This is the middle stage of a three-part telescopic strut that props a falling person. It slides 120 mm inside a tube of 36 mm bore, and a 24 mm rod slides inside it. Stowed, it starts 8 mm below the strut's top, and a collar closes its lower end at 404 mm; the collar's M4 guide screw enters at 397. A pawl 5 mm wide, at the outer tube's mouth 210 mm down, must lock it in steps of 12 mm, of which one may be double, and a catch reaches through it there to hold both this tube and the rod while stowed. A guide screw with a 2.5 mm point, 45 degrees round from the pawl, keeps it from turning. A split plastic ring snaps on at the top. Three foam buffers, glued on below it, end the stroke and give up to 7.5 mm each. The tip takes 1,000 N along the strut, or 250 N across it, 867 mm beyond the outer tube's mouth. 160 a year.

A tube inside a tube is best bought as drawn stock: 7075-T6, 32 × 1.5 mm, sawn to 396 mm and anodised. Across the tip, 250 N × 0.867 m = 217 N m. A plain section has 1,047 mm³ and would see 207 MPa; at a window, with the guide groove beside it, about 750 mm³ are left at worst and it sees about 290, against a yield near 500.

The windows are milled 8 × 7 mm at 12 mm pitch, with 1.6 mm corner radii. 1,000 N on a 5 mm pawl and a 1.5 mm wall is 133 MPa. Two windows are run together so that the catch can swing through to the rod, which makes one step 24 mm.

The guide groove is 3 mm wide and 1 deep, which leaves only 0.5 mm of wall under it: the part's weak spot. It runs on past the stroke so that the buffers, not the screw, stop the tube. A shallow seat 13 mm below the top holds the ring.

CAD program (build123d, mm):

```python
"""Strut sleeve."""

import math
from functools import cache
from build123d import *

SOCKET_D = 40
SLEEVE_D = 32
ROD_D, SHIN_TOP = 24, 430  # the rod is full size where it slides and is bent most; its shin is turned down
SOCKET_END = 210
SLEEVE_END = 406
BORES = {SOCKET_D: 36, SLEEVE_D: 29, ROD_D: 20}
SINK, OVERTRAVEL = 2.5, 4  # how far a stage, and the tip, can be pushed in past the cocked place
HEAD_TOP = 4
SCREW_PASS = 4.2
TUBE_TOP = HEAD_TOP + OVERTRAVEL
GUIDE_LAND = 13
GUIDE_L = 7
GUIDE_SEAT = 0.5
BUFFERS = {SLEEVE_D: 3, ROD_D: 2}
BUFFER_GIVE = 7.5
RACK_PITCH = 12
WINDOW = (8, 7)
WINDOW_R = 1.6
SLEEVE_TEETH = 10
SLEEVE_STROKE = SLEEVE_TEETH * RACK_PITCH
GROOVE_W, GROOVE_DEPTH, GUIDE_SCREW_Z, GUIDE_ANGLE, DOG = 3, 1, 9, 45, (2.5, 2)
LIP_H = 2
LEVER_OUT = 5.5
PAWL_Z = 4
PAWL_REACH = 16
PAWL_GAP = 2
CATCH_Z = 14
CATCH_REACH = 23
UP = (Align.CENTER, Align.CENTER, Align.MIN)
DOWN = (Align.CENTER, Align.CENTER, Align.MAX)


def polar(r, degrees):
    return r * math.cos(math.radians(degrees)), r * math.sin(math.radians(degrees))


def barrel(d, z0, z1, mode=Mode.ADD, at=(0, 0)):
    """A round boss, or a bore, along z."""
    with Locations((*at, z0)):
        Cylinder(d / 2, z1 - z0, align=UP, mode=mode)


def holes(plane, points, d, depth, sink=0):
    """Holes from a face inward; sink is the diameter of a 90 degree countersink."""
    with Locations(plane), Locations(*points):
        Cylinder(d / 2, depth, align=DOWN, mode=Mode.SUBTRACT)
        if sink:
            Cone(d / 2, sink / 2, (sink - d) / 2, align=DOWN, mode=Mode.SUBTRACT)


def rims(part, *circles):
    """The round edges about the z axis, each given as (diameter, z)."""
    return [e for e in part.edges().filter_by(GeomType.CIRCLE) for d, z in circles if abs(2 * e.radius - d) < 1e-3 and (e.arc_center - Vector(0, 0, z)).length < 1e-3]


def at_points(sketch, *points):
    return [v for v in sketch.vertices() if any(math.dist((v.X, v.Y), p) < 1e-3 for p in points)]


def outline(points, plane=Plane.XY):
    """A polygon; a corner given as (x, y, radius) is rounded."""
    with BuildSketch() as sketch:
        with BuildLine():
            Polyline([p[:2] for p in points], close=True)
        make_face()
        for p in points:
            if len(p) > 2:
                fillet(at_points(sketch, p[:2]), p[2])
    return plane * sketch.sketch


def tube(bore, outside, z0, z1):
    barrel(outside, z0, z1)
    barrel(bore, z0, z1, Mode.SUBTRACT)


@cache
def ring(bore, outside, length, z=0):
    """A plain ring; here it is cut away for the plastic ring's seat."""
    with BuildPart() as part:
        tube(bore, outside, z, z + length)
    return part.part


CATCH_X = SOCKET_D / 2 + LEVER_OUT
CATCH_R = math.hypot(CATCH_X - ROD_D / 2, CATCH_REACH)
GUIDE_END = TUBE_TOP + GUIDE_LAND + GUIDE_L


def radial(angle, r, z):
    return Plane((*polar(r, angle), z), (0, 0, 1), (*polar(1, angle), 0))


def windows(mouth, count):
    """The lower edges of a rack's windows, measured down from the strut's top, which is z = 0."""
    return [mouth - PAWL_Z + PAWL_REACH + PAWL_GAP - k * RACK_PITCH for k in range(count + 1)]


def sleeve_windows():
    """(top, bottom) of each window; two are run together for the catch."""
    top = SOCKET_END - CATCH_Z - math.sqrt(CATCH_R**2 - (CATCH_X - SLEEVE_D / 2) ** 2)
    plain = [(s - WINDOW[1], s) for s in windows(SOCKET_END, SLEEVE_TEETH)]
    return plain[:3] + [(top, plain[3][1])] + plain[5:]


def groove_span(d, mouth, stroke):
    return mouth - GUIDE_SCREW_Z - stroke - BUFFERS[d] * BUFFER_GIVE - DOG[0] / 2, mouth - GUIDE_SCREW_Z + SINK + DOG[0] / 2


def cut_windows(spans, d):
    with BuildSketch(Plane.YZ) as sketch:
        for top, bottom in spans:
            with Locations((0, -(top + bottom) / 2)):
                RectangleRounded(WINDOW[0], bottom - top, WINDOW_R)
    extrude(sketch.sketch, d, dir=(1, 0, 0), mode=Mode.SUBTRACT)


def sliding_tube(d, end, spans, groove, end_d=None):
    with BuildPart() as part:
        tube(BORES[d], d, -end, -TUBE_TOP)
        if end_d:
            revolve(outline([(d / 2, -SHIN_TOP), (end_d / 2, -SHIN_TOP - 5), (end_d / 2, -end), (d / 2, -end)], Plane.XZ), Axis.Z, mode=Mode.SUBTRACT)
        add(ring(d - 2 * GUIDE_SEAT, d + 1, GUIDE_L, -GUIDE_END), mode=Mode.SUBTRACT)
        chamfer(rims(part, (d, -TUBE_TOP), (end_d or d, -end)), 0.3)
        cut_windows(spans, d)
        with BuildSketch(radial(GUIDE_ANGLE, d / 2 - GROOVE_DEPTH, -sum(groove) / 2)):
            SlotOverall(groove[1] - groove[0], GROOVE_W)
        extrude(amount=GROOVE_DEPTH, mode=Mode.SUBTRACT)
    return part.part


with BuildPart() as part:
    add(sliding_tube(SLEEVE_D, SLEEVE_END - LIP_H, sleeve_windows(), groove_span(SLEEVE_D, SOCKET_END, SLEEVE_STROKE)))
    holes(radial(GUIDE_ANGLE, SLEEVE_D / 2, GUIDE_SCREW_Z - SLEEVE_END), [(0, 0)], SCREW_PASS, 4)

result = part.part
```
